- Fixed core of a brushless outrunner that drives a propeller directly.
- Heights are from the top face of the arm it stands on; the motor axis is the centre.
- The arm offers three M3 screws from below, on a 16 circle at 90° steps. They reach 3.2 up.
- Two ball bearings, 4 × 9 × 4, lie at heights 2.5 to 6.5 and 10.5 to 14.5. Thrust pulls the lower one upward.
- The wound stator has a 10.6 bore, is 7 high and starts at 6.7. Its coils hang 1.4 lower.
- Three leads leave along the arm, between two screw positions.
- Thrust 16 N, peak torque 0.19 N m, 30,000 rpm.
- Dust and grass, no rain. Low mass.
- 8,000 a year.

Both bearings must share one axis, so the part is mainly a turned tube, in aluminium 7075-T6. Milling then leaves four legs, and the piece is anodised.

The bearing seats are 8.992, a 0.008 press. Between them the bore drops to 7.8 and forms two shoulders. The lower shoulder takes the thrust: 16 N on about 16 mm² is 1 MPa. The tube's wall at the upper seat is 0.77.

Outside, the tube is 10.54, which leaves a glue gap in the stator. Peak torque shears that joint at 190 / 5.27 / 232 mm² = 0.16 MPa. A shoulder 11.6 across sets the stator's height.

The legs are 6.2 wide and 3.2 high at the threads, so the screws end flush beneath the coils. A fourth leg lets the base fit in any quarter turn, and the leads leave between two legs.

The part in OpenSCAD (millimetres):

```openscad
// Motor base.

$fn = 96;

MOTOR_PCD = 16;
BEARING_D = 9;
BEARING_W = 4;
BEARING_ZS = [2.5, 10.5];
BEARING_PRESS = 0.008;
LEAD_IN = 0.3;
BEARING_SEAT = BEARING_D - BEARING_PRESS;  // M7
LEG_H = 3.2;
RIB_H = 4.6;
LEG_REACH = 11;
LEG_W = 6.2;
LEG_SPOT = 4.2;
BASE_FILLET = 2.2;
SHOULDER_D = 11.6;
TUBE_D = 10.6;
TUBE_TOP = 14.5;
BASE_BORE = 7.8;
STATOR_Z = 6.7;
GLUE = 0.06;
eps = 0.01;

// Four legs at 45 degrees to the arm; the leads leave between two of them.
module base_star() {
    offset(r = -BASE_FILLET) offset(delta = BASE_FILLET) {
        for (angle = [45, -45])
            rotate(angle)
                hull()
                    for (side = [-1, 1])
                        translate([side * (LEG_REACH - LEG_W / 2), 0])
                            circle(d = LEG_W);
        circle(SHOULDER_D / 2 + 0.8);
    }
}

function base_outside() = [
    [LEG_REACH + 0.5, 0],
    [LEG_REACH + 0.5, LEG_H],
    [LEG_REACH - 1.2, LEG_H],
    [MOTOR_PCD / 2, RIB_H],
    [SHOULDER_D / 2, RIB_H],
    [SHOULDER_D / 2, STATOR_Z],
    [(TUBE_D - GLUE) / 2, STATOR_Z],
    [(TUBE_D - GLUE) / 2, TUBE_TOP - LEAD_IN],
    [(TUBE_D - GLUE) / 2 - LEAD_IN, TUBE_TOP]
];

r = BEARING_SEAT / 2;
low = BEARING_ZS[0] + BEARING_W;
high = BEARING_ZS[1];

function base_inside() = [
    [r + LEAD_IN, TUBE_TOP],
    [r, TUBE_TOP - LEAD_IN],
    [r, high],
    [BASE_BORE / 2, high],
    [BASE_BORE / 2, low],
    [r, low],
    [r, LEAD_IN],
    [r + LEAD_IN, 0]
];

module base() {
    difference() {
        intersection() {
            rotate_extrude()
                polygon(concat(base_outside(), base_inside()));
            translate([0, 0, -eps])
                linear_extrude(TUBE_TOP + 2 * eps)
                    base_star();
        }
        for (angle = [45 : 90 : 315])
            rotate(angle)
                translate([MOTOR_PCD / 2, 0, 0]) {
                    translate([0, 0, LEG_H])
                        cylinder(d = LEG_SPOT, h = RIB_H - LEG_H + eps);
                    translate([0, 0, -eps])
                        cylinder(r = 1.5, h = RIB_H + 2 * eps);
                }
    }
}

base();
```
